Air at 1.5 to 10 bar, from either side in turn, must not pass the fixed dividing wall of a rotary drive's chamber. The seal closes the gap between that wall and the chamber: 57 mm across, 25 mm between floors, 6 mm outer corners. On the inner edge it wipes a turning hub, 21 mm in diameter at one end and 21.4 mm at the other, at up to 180 mm/s. The carrier is a polyamide plate 4.4 mm thick; its edge is a 2.6 mm tongue that ends 1.8 mm from every surface and has six 1.5 mm holes. At assembly the greased wall slides in along the hub. Drag must stay low enough for a start at 1.5 bar. The range is -10 to 60 °C, and the yearly need is 4,000.

A solid strip squeezed hard enough for 10 bar would drag too much at 1.5 bar. I use thin lips that the air itself presses on.

The seal is TPU of 80 Shore A, moulded over the plate, so it flows through the six holes and cannot peel off. It forms a closed frame 4.4 mm wide. Along each edge of that width runs a lip 0.6 mm thick, one for each direction of pressure. The lips are 0.25 mm oversize at the floors and the hub, and 0.33 mm at the round outer wall, whose curve they do not follow across the frame's width. This seals them before pressure builds up; a groove behind each lets the air in. Between the lips the surface mostly stands 0.3 mm back.

The inner lips follow the hub's radius. Hub taper adds up to 0.2 mm of squeeze at the larger end, which a thin lip can take. The inner corners are chamfered by 0.3 mm to lead the frame over the hub. A 1.5 mm bridge at the outer edge takes the gate.

The model, in build123d:

```python
"""Divider seal."""

from functools import cache
from math import sqrt
from build123d import *

EDGE = 0.5
SLIP = 0.1
CHAMBER_D, CHAMBER_CORNER, HUB_D = 57, 6, 21
FLANGE_DEPTH, HOUSING_DEPTH = 10, 15
CHAMBER_W = FLANGE_DEPTH + HOUSING_DEPTH
BLADE_T, BLADE_INSET, TONGUE_T, TONGUE_INSET, TONGUE_FILLET, ANCHOR_D = 4.4, 5, 2.6, 1.8, 0.6, 1.5
RIB_T = 3
RIB_PITCH = 5.4
RIB_FILLET = 0.5
DIVIDER_PIN_D = 4
DIVIDER_PIN_PITCH = 11
DIVIDER_PIN_Y = 19
DIVIDER_EYE_D = 7.5
SQUEEZE = 0.25
SEAL_LIP_T = 0.6
HEEL_W = 1.2
HEEL_INSET = 0.3
BRIDGE_W = 1.5
SEAL_CORNER = 0.3
NECK_W, NECK_INSET, NECK_H, SKIN_INSET = 2.2, 0.8, 0.3, 1.5  # the groove's root, and where it ends on the seal's side


def paddle(inset, root, x=0, corner=0):
    """The chamber's section from radius root outward, less inset all round, upright at x; corner chamfers its inner corners."""
    with BuildSketch(Plane.YZ.offset(x)) as outline:
        with Locations((root, 0)):
            Rectangle(CHAMBER_D / 2 - inset - root, CHAMBER_W - 2 * inset, align=(Align.MIN, Align.CENTER))
        fillet(outline.vertices().group_by(Axis.X)[-1], CHAMBER_CORNER - inset)
        if corner:
            chamfer(outline.vertices().group_by(Axis.X)[0], corner)
    return outline.sketch


def blade(blade_root, tongue_root):
    """A plate with a thinner tongue round it, on which the seal is moulded."""
    with BuildPart() as plate:
        extrude(paddle(BLADE_INSET, blade_root), BLADE_T / 2, both=True)
        extrude(paddle(TONGUE_INSET, tongue_root), TONGUE_T / 2, both=True)
        sides = plate.faces().filter_by(Plane.YZ).filter_by_position(Axis.X, -TONGUE_T / 2 - 0.1, TONGUE_T / 2 + 0.1)
        fillet([edge for side in sides for edge in side.inner_wires()[0].edges()], TONGUE_FILLET)
    return plate.part


def ribs(plan):
    """Three ribs across a blade, with rounded roots; plan is their outline along the shaft."""
    with BuildPart() as part:
        with BuildSketch(Plane.XZ) as section:
            Rectangle(BLADE_T, CHAMBER_W - 2 * BLADE_INSET)
            with GridLocations(0, RIB_PITCH, 1, 3):
                Rectangle(CHAMBER_D, RIB_T)
            fillet([v for v in section.vertices() if abs(v.X) < BLADE_T and abs(v.Y) < RIB_PITCH + RIB_T / 2 + RIB_FILLET], RIB_FILLET)
        extrude(amount=-CHAMBER_D / 2)
        extrude(plan, RIB_PITCH + RIB_T / 2 + RIB_FILLET, both=True, mode=Mode.INTERSECT)
    return part.part


DIVIDER_PINS = [(side * DIVIDER_PIN_PITCH / 2, DIVIDER_PIN_Y) for side in (1, -1)]
ANCHOR_INSET = (BLADE_INSET + TONGUE_INSET) / 2
ANCHORS = [(DIVIDER_PIN_Y, side * (CHAMBER_W / 2 - ANCHOR_INSET)) for side in (1, -1)] + [(CHAMBER_D / 2 - ANCHOR_INSET, side * RIB_PITCH / 2) for side in (1, -1)]


def lipped_band(on_hub):
    """A seal round the chamber's section, its two lips drawn into the walls by their squeeze. on_hub: it has lips on the hub too. A bridge at the tip takes the gate."""
    def outline(x, inset):
        return paddle(inset, sqrt((HUB_D / 2 + inset) ** 2 - x ** 2), x, SEAL_CORNER) if on_hub else paddle(inset, HUB_D / 4 + inset, x)

    outside = [outline(x, inset) for x, inset in ((-BLADE_T / 2, -SQUEEZE), (-HEEL_W / 2, HEEL_INSET), (HEEL_W / 2, HEEL_INSET), (BLADE_T / 2, -SQUEEZE))]
    lip_back = [outline(NECK_W / 2, NECK_INSET), outline(BLADE_T / 2, SEAL_LIP_T - SQUEEZE)]
    skin = [outline(NECK_W / 2, NECK_INSET + NECK_H), outline(BLADE_T / 2, SKIN_INSET)]
    with BuildPart() as grooves:
        loft(lip_back, ruled=True)
        loft(skin, ruled=True, mode=Mode.SUBTRACT)
        mirror(about=Plane.YZ)
    with BuildPart() as band:
        loft(outside, ruled=True)
        with Locations((0, CHAMBER_D / 2 + SQUEEZE, 0)):
            Box(BLADE_T, SEAL_LIP_T, BRIDGE_W, align=(Align.CENTER, Align.MAX, Align.CENTER))
        add(grooves.part, mode=Mode.SUBTRACT)
    return band.part


@cache
def make_divider():
    # Stands along +y between the ports, z = 0 is the middle of the chamber
    with BuildSketch() as plan:
        with Locations((0, DIVIDER_PIN_Y)):
            SlotCenterToCenter(DIVIDER_PIN_PITCH, DIVIDER_EYE_D)
    eyes, plate, eye_r = ribs(plan.sketch), blade(HUB_D / 2 + BLADE_INSET, HUB_D / 2 + TONGUE_INSET), (DIVIDER_PIN_D + SLIP) / 2
    with BuildPart() as divider:
        add(plate)
        add(eyes)
        with BuildSketch(Plane.YZ):
            with Locations(*ANCHORS, *[(HUB_D / 2 + ANCHOR_INSET, side * RIB_PITCH / 2) for side in (1, -1)]):
                Circle(ANCHOR_D / 2)
        extrude(amount=BLADE_T, both=True, mode=Mode.SUBTRACT)
        with Locations((0, 0, RIB_PITCH + RIB_T / 2), Location((0, 0, -RIB_PITCH - RIB_T / 2), (0, 180, 0))), Locations(*DIVIDER_PINS):
            CounterSinkHole(eye_r, eye_r + EDGE, counter_sink_angle=90)
    return divider.part


# Frames the divider and presses on the wall, both floors and the vane's hub; its chamfered corners lead it over the hub
band, divider = lipped_band(True), make_divider()
with BuildPart() as seal:
    add(band)
    add(divider, mode=Mode.SUBTRACT)

result = seal.part
```
